- Gives a whip aerial a firm, flat foot on the sloping shoulder of a thin dome.
- Dome, measured from its lip, z = 0: inner radius 77.5 mm, walls leaning in 3 degrees, then a crown of 99 mm radius that tops out at z = 98, with a 6 mm radius between. It is 0.5 mm thick.
- The aerial's foot, 7 mm across, bears 69 mm from the dome's axis at z = 72.5. Its axis leans 3.5 degrees outward.
- The dome has an 8 mm hole on that axis.
- Below the foot is an M4 stud, 16 mm long, with the lead leaving its end; a thin M4 nut, 2 mm high, goes on from inside.
- The whip weighs 5 g and stands about 330 mm tall. Its thin wire bends away when caught.
- 100 a year.

The dome slopes about 44 degrees where the whip stands, and a 0.5 mm sheet can't take a nut on its own. The seat turns that slope into two flat faces and spreads the load.

A saddle, 18 mm across and 1.2 mm thick, follows the dome's inner surface, including the bend into the wall. It is bonded there, so the sheet is held over an area and not at the edge of a hole. Nylon powder printing gives this curved face without a tool.

A 7.8 mm boss stands in the 8 mm hole and places the seat while the adhesive sets. It ends square to the whip's axis, where the foot bears.

Inside, the boss is 9 mm across and reaches 12 mm below the foot. That supports the whole nut and leaves 4 mm of stud for it. A 4.2 mm hole runs through. The stud's pull stays in the boss and doesn't bend the dome.

CAD program (build123d, mm):

```python
"""Whip seat. A boss through the dome's hole, on a saddle that is bonded under its shoulder.
Here the whip's foot bears on z = 0, and z runs up the whip's axis, not the dome's."""

from math import radians, sqrt, tan
from build123d import *

M4_CLEAR = 4.2
DOME_D = 155
DOME_LIP_D = 168
DOME_H = 98
DOME_CROWN_R = 99
DOME_DRAFT = 3
DOME_SHOULDER = 6
DOME_FOOT = 4
CRADLE_TURN = -15
WHIP_R, WHIP_Z, WHIP_LEAN, WHIP_HOLE = 69, 72.5, 3.5, 8  # the whip stands on the dome, and turns and lifts with it
WHIP_SEAT_H = 12
WHIP_SADDLE_D = 18
WHIP_SADDLE_T = 1.2
UP = (Align.CENTER, Align.CENTER, Align.MIN)
DOWN = (Align.CENTER, Align.CENTER, Align.MAX)


def dome_section(grow, lip=DOME_LIP_D / 2, floor=-1):
    """The room under the dome, widened by grow."""
    lean, centre, crown = tan(radians(DOME_DRAFT)), DOME_H - DOME_CROWN_R, DOME_CROWN_R + grow
    foot = DOME_D / 2 + grow
    a, b, c = 1 + lean**2, foot * lean + centre, foot**2 + centre**2 - crown**2
    z = (b + sqrt(b * b - a * c)) / a
    heel, shoulder = (foot - grow * lean, grow), (foot - z * lean, z)
    with BuildSketch(Plane.XZ) as section:
        with BuildLine():
            Polyline((0, DOME_H + grow), (0, floor), (lip, floor), (lip, grow), heel, shoulder)
            RadiusArc(shoulder, (0, DOME_H + grow), -crown)
        make_face()
        fillet(section.vertices().sort_by_distance((*shoulder, 0))[0], DOME_SHOULDER + grow)
        fillet(section.vertices().sort_by_distance((*heel, 0))[0], DOME_FOOT - grow)
    return section.sketch


def whip_place():
    """The whip's foot, in the dome's coordinates."""
    return Rot(0, 0, CRADLE_TURN) * Pos(-WHIP_R, 0, WHIP_Z) * Rot(0, -WHIP_LEAN, 0)


inward = whip_place().inverse()
room, core = (inward * Rot(0, 0, CRADLE_TURN) * revolve(dome_section(-t, floor=-3), Axis.Z) for t in (0, WHIP_SADDLE_T))
with BuildPart() as seat:
    with Locations((0, 0, 1 - WHIP_SEAT_H)):
        Cylinder(WHIP_SADDLE_D / 2, 2 * WHIP_SEAT_H, align=UP)
    add(core, mode=Mode.SUBTRACT)
    with Locations((0, 0, -WHIP_SEAT_H)):
        Cylinder(WHIP_HOLE / 2 + 0.5, 2 * WHIP_SEAT_H, align=UP)
    add(room, mode=Mode.INTERSECT)
    Cylinder(WHIP_HOLE / 2 - 0.1, WHIP_SEAT_H, align=DOWN)
    Cylinder(WHIP_HOLE / 2 - 0.1, WHIP_SEAT_H, align=UP, mode=Mode.SUBTRACT)
    Hole(M4_CLEAR / 2)

result = seat.part
```
